Each drive wheel of a robotic mower needs a part that closes a hole in the sealed tub, holds the gearmotor inside and carries the wheel shaft. Distances run outward along the axle from the gearbox's face. The tub's pad is at 36 mm, with a 64.2 mm opening, a recess for a 64 × 2 mm O-ring and four screw bosses on 78 × 42 mm. The gearbox comes on a steel plate, 61 mm across and 2.5 mm thick, with four small screws on a 52 mm circle.

The shaft sets two 12 × 28 × 8 mm ball bearings at 23 and 38 mm, then a 12 × 30 × 7 mm lip seal at 48.5 mm; the wheel's hub begins at 58 mm. An M4 set screw at 13 mm takes up the shaft's play on the gearbox's own shaft, and is driven from the side once the gearbox is on. A bump puts 216 N on the wheel at 67 mm, and the motor can react 8 N m. Wet grass outside; 40,000 a year.

The bearings matter most. They sit 15 mm apart centre to centre with the load 25 mm outboard, so the outer one takes 216 × 40 / 15 = 576 N. On a 28 × 8 mm seat that is 2.6 MPa, which 30% glass-filled nylon carries easily. Moulding it also gives the flange, spigot and bosses in one shot.

Moulded bores have draft and are not true enough for bearings. I core the seats small and mill them in one set-up, 27.97 mm across, so both are in line. A 7 mm web between them gives each bearing a shoulder, and the seal's seat follows outside.

A 63.8 mm spigot centres the part in the tub, and the 3.5 mm flange covers the O-ring. Six ribs brace the bearing tube against the flange. The gearbox plate drops into a round recess at the inner end, with four bosses behind it. A notch in the spigot lets a key reach the shaft's set screw. The tube ends at 56 mm, 2 mm short of the wheel's hub.

The model, in build123d:

```python
"""Motor mount."""

import math
from build123d import *

DRAFT, FINE_DRAFT = 1, 0.6  # degrees on walls; on bosses, ribs and bores
CLEAR = 4.4
SMALL_BOSS = 6
SMALL_PILOT = 2.3
SIDES = (-1, 1)
SPOKE_ANGLE = 30
GEARBOX_Y = 122
PLATE_D = 61
PLATE_T = 2.5
PLATE_PCD = 52
PAD_Y, PAD_BORE, MOUNT_SCREWS = 158, 64, (78, 42)
BEARINGS_AT, SEAL_AT, SEAL_D, MOUNT_END = (23, 38), 48.5, 30, 56  # two 6001 bearings
SET_SCREW_AT = 13


def slope(degrees):
    return math.tan(math.radians(degrees))


def ring(diameter, count, start=0):
    return [(diameter / 2 * math.cos(a), diameter / 2 * math.sin(a)) for a in (math.radians(start + 360 * k / count) for k in range(count))]


def grid(size, centre=(0, 0)):
    return [(centre[0] + i * size[0] / 2, centre[1] + j * size[1] / 2) for i in SIDES for j in SIDES]


def peg(d, z0, z1, at=(0, 0), draft=FINE_DRAFT):
    """A round boss or core pin, d across at z0, that narrows toward z1 (and widens, with a negative draft)."""
    plane, high = Plane((*at[:2], z0), x_dir=(1, 0, 0), z_dir=(0, 0, z1 - z0)), abs(z1 - z0)
    return Solid.make_cone(d / 2, d / 2 - high * slope(draft), high, plane) if draft else Solid.make_cylinder(d / 2, high, plane)


def seat(d, z0, z1, at=(0, 0), lead=0.4, grip=None):
    """A hole from its mouth at z0 to z1, with a lead-in. It is d across and parallel over its last grip, or all through; the rest has draft."""
    way, free = math.copysign(1, z1 - z0), 0 if grip is None else abs(z1 - z0) - lead - grip
    mouth = d / 2 + free * slope(FINE_DRAFT)
    waist = [(d / 2, z1 - way * grip)] if grip else []
    return Pos(*at[:2], 0) * spun([(0, z0), (mouth + lead, z0), (mouth, z0 + way * lead), *waist, (d / 2, z1), (0, z1)])


def pilot(d, z0, z1, at=(0, 0)):
    """The cored hole for a thread-forming screw, d across at its mouth."""
    return seat(d - 2 * abs(z1 - z0) * slope(FINE_DRAFT), z0, z1, at, grip=0)


def spun(profile):
    """A profile of (r, z) points turned about z."""
    return Solid.revolve(Face(Wire.make_polygon([(r, 0, z) for r, z in profile])), 360, Axis.Z)


def outline(points, z, r=0, inset=0.0):
    """A closed outline at height z, counter-clockwise, with corners of radius r (one, or one for each), moved in by inset."""
    corners, edges = [Vector(x, y, z) for x, y in points], []
    for k, radius in enumerate(r if isinstance(r, (list, tuple)) else [r] * len(points)):
        a, b = (corners[k] - corners[k - 1]).normalized(), (corners[(k + 1) % len(corners)] - corners[k]).normalized()
        turn, left = math.atan2(a.cross(b).Z, a.dot(b)), Vector(-a.Y - b.Y, a.X + b.X).normalized()
        p, radius = corners[k] + left * (inset / math.cos(turn / 2)), radius and radius - math.copysign(1, turn) * inset
        reach, bulge = radius * abs(math.tan(turn / 2)), math.copysign(radius, turn) * (1 / math.cos(turn / 2) - 1)
        edges.append((p - a * reach, p + left * bulge, p + b * reach))
    wire = []
    for (start, middle, end), following in zip(edges, edges[1:] + edges[:1]):
        wire += [Edge.make_three_point_arc(start, middle, end)] if (start - end).length > 1e-6 else []
        wire.append(Edge.make_line(end, following[0]))
    return Wire(wire)


def prism(points, z0, z1, r=0, draft=DRAFT):
    """An outline at z0 that is drawn in toward z1."""
    if not draft:
        return Solid.extrude(Face(outline(points, z0, r)), (0, 0, z1 - z0))
    return Solid.make_loft([outline(points, z0, r), outline(points, z1, r, abs(z1 - z0) * slope(draft))], ruled=True)


def slab(xs, ys, z0, z1, r=0, draft=DRAFT):
    return prism([(xs[0], ys[0]), (xs[1], ys[0]), (xs[1], ys[1]), (xs[0], ys[1])], z0, z1, r, draft)


def pad(size, z0, z1, at=(0, 0), r=0, draft=DRAFT, grow=0):
    """A rounded rectangle about a centre, larger by grow all round."""
    w, h = size[0] / 2 + grow, size[1] / 2 + grow
    return slab((at[0] - w, at[0] + w), (at[1] - h, at[1] + h), z0, z1, r and r + grow, draft)


def across(points, y0=-300, y1=300):
    """A side view of (x, z) points, extruded along y from y0 to y1."""
    return Solid.extrude(Face(Wire.make_polygon([(x, y0, z) for x, z in points])), (0, y1 - y0, 0))


BEARING_SEAT = 27.97  # N7 for a 6001 bearing
MOUNT_BORES = [(BEARING_SEAT, BEARINGS_AT[0], BEARINGS_AT[0] + 8), (BEARING_SEAT, SEAL_AT, BEARINGS_AT[1]), (SEAL_D, MOUNT_END, SEAL_AT)]  # d, mouth, floor

flange, (inner, outer) = PAD_Y - GEARBOX_Y, BEARINGS_AT
corners = sorted(grid((MOUNT_SCREWS[0] + 12, MOUNT_SCREWS[1] + 12)), key=lambda p: math.atan2(p[1], p[0]))
with BuildPart() as mount:
    add([prism(corners, flange, flange + 3.5, 6), peg(PAD_BORE + 12, flange, flange + 3.5, draft=DRAFT)])
    add(peg(PAD_BORE - 0.2, flange, 0.5))
    add(peg(PAD_BORE - 6.4, 0.5, flange), mode=Mode.SUBTRACT)
    add([peg(SMALL_BOSS + 0.6, 0.5, flange + 1, at, -FINE_DRAFT) for at in ring(PLATE_PCD, 4, 45)])
    add(peg(PLATE_D + 0.5, 0, PLATE_T), mode=Mode.SUBTRACT)  # the motor plate's seat
    add([peg(34, inner, flange + 1, draft=-FINE_DRAFT), peg(SEAL_D + 5, MOUNT_END, flange + 1, draft=-FINE_DRAFT)])
    with PolarLocations(0, 6):
        add(across([(16, flange + 1), (36, flange + 1), (16, MOUNT_END - 4)], -2, 2) & pad((90, 2.2), flange, MOUNT_END))
    add([peg(25, inner, outer), *(seat(*bore) for bore in MOUNT_BORES)], mode=Mode.SUBTRACT)
    add([peg(CLEAR, flange - 1, flange + 5, at, 0) for at in grid(MOUNT_SCREWS)] + [pilot(SMALL_PILOT, PLATE_T, PLATE_T + 10, at) for at in ring(PLATE_PCD, 4, 45)], mode=Mode.SUBTRACT)
    add([peg(4.6, flange + 4, PLATE_T + 12.5, at, DRAFT) for at in ring(PLATE_PCD, 4, 45)], mode=Mode.SUBTRACT)  # cores the bosses out
    add(Rot(0, 0, SPOKE_ANGLE) * pad((8, 6), 0, SET_SCREW_AT + 3.5, (1 - PAD_BORE / 2, 0)), mode=Mode.SUBTRACT)  # lets the key reach the set screw

result = mount.part
```
